Three conductors, one a phase, lead 630 A from the stationary contacts of a 12 kV load-break switch down to the busbars, in dry gas, and 360 are needed a year. Starting from a contact's top face at the axis of the M10 bolt that comes up through it from below, 18 mm from the contact's right edge, the busbar's joint is 78 mm to the right, 40 mm forward and 168 mm down, on its top face, with an M10 bolt from above; an insulating beam under the contact reaches 18 mm to the right and has to be passed. Phases are 140 mm apart front to back, so a short circuit of 63 kA peak pushes each conductor forward or back with 0.2 x 63² / 140 = 5.7 N per mm of height.

Both joints face level but are offset in all three directions. A flat copper strip with two bends covers the drop and the 78 mm to the right; the 40 mm forward is cut into the blank as a slant, which saves a twist. Laser cutting allows that shape without a tool. After bending, the piece is drilled, tapped and silver plated.

- **Section, 30 x 10 mm.** This gives 630 / 300 = 2.1 A/mm². The slanted part is 28 mm wide and carries 2.3 A/mm².
- **Broad side front to back.** The short-circuit push of 5.7 x 168 = 960 N meets the strip's stiff way: 960 x 168 / 8 / (10 x 28² / 6) = 15 N/mm².
- **Leg 40 mm from the upper bolt.** It passes the beam with 17 mm to spare.
- **Slant between the bends only.** Both bends lie in straight strip and fold square.
- **Upper end tapped M10**, so the bolt from below needs no nut; the lower end has a clear hole of 11 mm.

The part in build123d (millimetres):

```python
"""Dropper."""

from functools import cache
from math import atan2, cos, degrees, dist, radians, sin
from build123d import *

def polar(radius, angle, centre=(0, 0)):
    return centre[0] + radius * cos(radians(angle)), centre[1] + radius * sin(radians(angle))


def heading(start, end):
    return degrees(atan2(end[1] - start[1], end[0] - start[0]))


CLEARANCE = {4: 4.5, 5: 5.5, 6: 6.6, 8: 9, 10: 11, 12: 14}  # through holes for screws
BUS_OFFSET = 40
CONTACT_T = 8
BAR_W = 30
BAR_T = 10
BAR_BEND = 12
FEEDER_ROTOR_Z = 839
SWITCH_ROTOR_Z = 1145
POLE_U, FOOT_RISE = 240, 121
POLE_Z = FEEDER_ROTOR_Z + FOOT_RISE + CONTACT_T
STEM_Z = 148
LINK_Z = POLE_Z + STEM_Z - BAR_T
DROPPER_U = 318
DROPPER_LEG, DROPPER_KNEES = 40, (30, 35)  # from the contact bolt; under the top and over the foot
WAYS = {"X": (1, 0, 0), "Y": (0, 1, 0), "Z": (0, 0, 1)}
CUT = Mode.SUBTRACT


def across(axis, at):
    """The sketch plane square to an axis. Its coordinates are y, z for X; x, z for Y; x, y for Z."""
    return {"X": Plane.YZ.offset(at), "Y": Plane.XZ.offset(-at), "Z": Plane.XY.offset(at)}[axis]


def outline(corners):
    """A sketch through corners (a, b) or (a, b, radius)."""
    with BuildSketch() as sketch:
        with BuildLine():
            Polyline(*[c[:2] for c in corners], close=True)
        make_face()
        for radius in sorted({c[2] for c in corners if len(c) > 2}):
            spots = [c[:2] for c in corners if c[2:] == (radius,)]
            fillet([v for v in sketch.vertices() if any(dist((v.X, v.Y), s) < 1e-4 for s in spots)], radius)
    return sketch.sketch


def circles(places, d):
    with BuildSketch() as sketch:
        with Locations(*places):
            Circle(d / 2)
    return sketch.sketch


def pull(sketch, axis, start, end, mode=Mode.ADD):
    """Extrudes a sketch along an axis."""
    extrude(across(axis, start) * sketch, amount=end - start, dir=WAYS[axis], mode=mode)


def boss(axis, d, start, end, at=(0, 0)):
    pull(circles([at], d), axis, start, end)


def drill(axis, d, start, end, places=((0, 0),)):
    pull(circles(places, d), axis, start, end, CUT)


def fold(axis, line, t, start, end, radius=None):
    """Sheet of thickness t, bent along its middle line about the axis; the inside radius is t if not given."""
    radius = radius or t
    ways = [heading(a, b) for a, b in zip(line, line[1:])]
    sides = {1: [], -1: []}
    for point, before, after in zip(line, ways[:1] + ways, ways + ways[-1:]):
        bend = (after - before + 180) % 360 - 180
        for side, corners in sides.items():
            corner = polar(side * t / 2 / cos(radians(bend / 2)), before + bend / 2 + 90, point)
            corners.append((*corner, radius if bend * side > 0 else radius + t) if bend else corner)
    pull(outline(sides[1] + sides[-1][::-1]), axis, start, end)


@cache
def make_dropper():
    """From a fixed contact of the load-break switch down to its busbar."""
    half, low, reach = BAR_W / 2, LINK_Z - (SWITCH_ROTOR_Z + FOOT_RISE + CONTACT_T), DROPPER_U - POLE_U
    m, leg, upper, lower = BAR_T / 2, DROPPER_LEG, -DROPPER_KNEES[0], low + DROPPER_KNEES[1]
    with BuildPart() as part:
        fold("Y", [(0, m), (leg, m), (leg, upper)], BAR_T, -half, half, BAR_BEND)
        pull(outline([(-half, upper), (half, upper), (half - BUS_OFFSET, lower), (-half - BUS_OFFSET, lower)]), "X", leg - m, leg + m)
        fold("Y", [(leg, lower), (leg, low + m), (reach, low + m)], BAR_T, -half - BUS_OFFSET, half - BUS_OFFSET, BAR_BEND)
        boss("Z", BAR_W, 0, BAR_T)
        boss("Z", BAR_W, low, low + BAR_T, (reach, -BUS_OFFSET))
        drill("Z", 10, 0, BAR_T)
        drill("Z", CLEARANCE[10], low, low + BAR_T, [(reach, -BUS_OFFSET)])
    return part.part


result = make_dropper()
```
